- Carries a strip of lamps round a caged quadcopter, so that its team colour shows from every side.
- Datum: centre of the carrier ring, on its underside.
- Strip: self-adhesive, 5 mm wide, 54 lamps at 12.5 mm pitch, 5 g, ends at the tail.
- Four fixing places under the ring at 45°, 135°, 225° and 315°: two screws each, 2.2 mm, at 118 mm radius, 10 mm apart, reaching 4.6 mm below the ring. Fittings there hang 2.6 mm below it outside its band, from 122.2 mm radius; the front two also have an arm on the side away from the nose, down to 10 mm and outside 121 mm radius.
- Between them, at 67° and 149° to each side of the nose, four collars hang 5.5 mm below the ring, outside 117.7 mm radius.
- Tail support: a face 6 mm down, with two like screws 110 mm behind the centre, 10 mm apart, reaching 4.9 mm below that face. A wall 20 mm wide hangs in front of them, its rear face 105 mm behind the centre.
- Room: a sphere of 128 mm radius, centred 26 mm above the datum.
- Load: its own weight and the strip's, fifty times over.
- 40 a year.

It bears only itself: about 16 g plus the strip's 5 g, times fifty, is 10 N over five fixings. Filament-printed PETG is enough. Standing on its lower edge, the hoop has its beads running round it, the way it bends.

The band is 1.6 mm thick and 7.5 mm high, a flat seat for the 5 mm strip. It is 232 mm across. Four lugs, 6 mm high, lower it clear of the fittings on the ring, which would shade the lamps; the collars, at 5.5 mm, leave 0.5 mm. Only the tips of the two front arms still hang before the lamps, over some 2 mm of their height. The lugs hold the screws in 1.9 mm pilots, 5.1 mm deep, and are the only places that need support in printing.

At the tail the band runs flatter, 107 mm from the centre. The two screws there sit in a lug on its outside, between the strip's ends. The front is flattened alike. The lowest outer edge, with lamps, is 123 mm from the sphere's centre. The four lugs come nearest the cage, at 126 mm, so it clears the hoop by 2 mm.

The model, in build123d:

```python
"""LED hoop. X points forward, Z up; the origin is on the hoop's own underside, 13.5 mm below the brief's datum."""

import functools
import math
from build123d import *

TAPPING_CLEAR = 2.4
RING_D = 244
RING_BAND = 8
RING_MID = (RING_D - RING_BAND) / 2
FITTING_PITCH = 10  # between the two screws of each fitting on the ring
ARM_ANGLES = (45, 135, 225, 315)
HOOP_R, HOOP_FLAT_X, HOOP_FLAT_R, HOOP_BLEND = 116, 107, 200, 40
HOOP_T, HOOP_H, HOOP_LUG_L, HOOP_LUG_W, HOOP_LUG_H = 1.6, 7.5, 18, 7.2, 6
HOOP_PILOT, HOOP_PILOT_DEPTH = 1.9, 5.1
TAIL_LUG_L, TAIL_LUG_W, TAIL_SCREW_X = 16, 6, 110


def along_ring(section, length):
    """A section on the XZ plane, its X counted from the middle of the carrier ring's band, carried along the ring to both sides of that plane."""
    axis, arc = Axis((-RING_MID, 0, 0), (0, 0, 1)), math.degrees(length / RING_MID)
    with BuildPart() as run:
        revolve(section.rotate(axis, -arc / 2), axis, arc)
    return run.part


def hoop_outline(grow):
    """The hoop's outer face seen from above: round at the sides, flatter fore and aft."""
    with BuildSketch() as outline:
        Circle(HOOP_R + grow)
        for side in (1, -1):
            with Locations(Pos(side * (HOOP_FLAT_X - HOOP_FLAT_R), 0) * Rot(0, 0, 90 + 90 * side)):
                Circle(HOOP_FLAT_R + grow, mode=Mode.INTERSECT)
        fillet([vertex for vertex in outline.vertices() if abs(vertex.Y) > 1], HOOP_BLEND + grow)
    return outline.sketch


@functools.cache
def make_led_hoop():
    """The band that carries the LED strip; the screws through the carrier ring draw its four lugs up against it, and the tail support's hold a fifth."""
    with BuildSketch(Plane.XZ) as lug:
        with Locations((HOOP_R - HOOP_T - RING_MID, HOOP_H)):
            Rectangle(HOOP_LUG_W, HOOP_LUG_H, align=Align.MIN)
        chamfer(lug.vertices().group_by(Axis.X)[-1], 0.5)
    with BuildPart() as hoop:
        extrude(hoop_outline(0), HOOP_H)
        with BuildSketch():
            with Locations((HOOP_T - HOOP_FLAT_X, 0)):
                RectangleRounded(TAIL_LUG_W + HOOP_T, TAIL_LUG_L, HOOP_T / 2, align=(Align.MAX, Align.CENTER))
        extrude(amount=HOOP_H)
        with Locations(*[(-TAIL_SCREW_X, side * FITTING_PITCH / 2, HOOP_H) for side in (1, -1)]):
            CounterSinkHole(HOOP_PILOT / 2, TAPPING_CLEAR / 2, HOOP_H - 1.5, 90)
        extrude(hoop_outline(-HOOP_T), HOOP_H, mode=Mode.SUBTRACT)
        with PolarLocations(RING_MID, 4, ARM_ANGLES[0]):
            add(along_ring(lug.sketch, HOOP_LUG_L))
            with Locations(*[(0, side * FITTING_PITCH / 2, HOOP_H + HOOP_LUG_H) for side in (1, -1)]):
                CounterSinkHole(HOOP_PILOT / 2, TAPPING_CLEAR / 2, HOOP_PILOT_DEPTH, 90)
    return hoop.part


result = make_led_hoop()
```
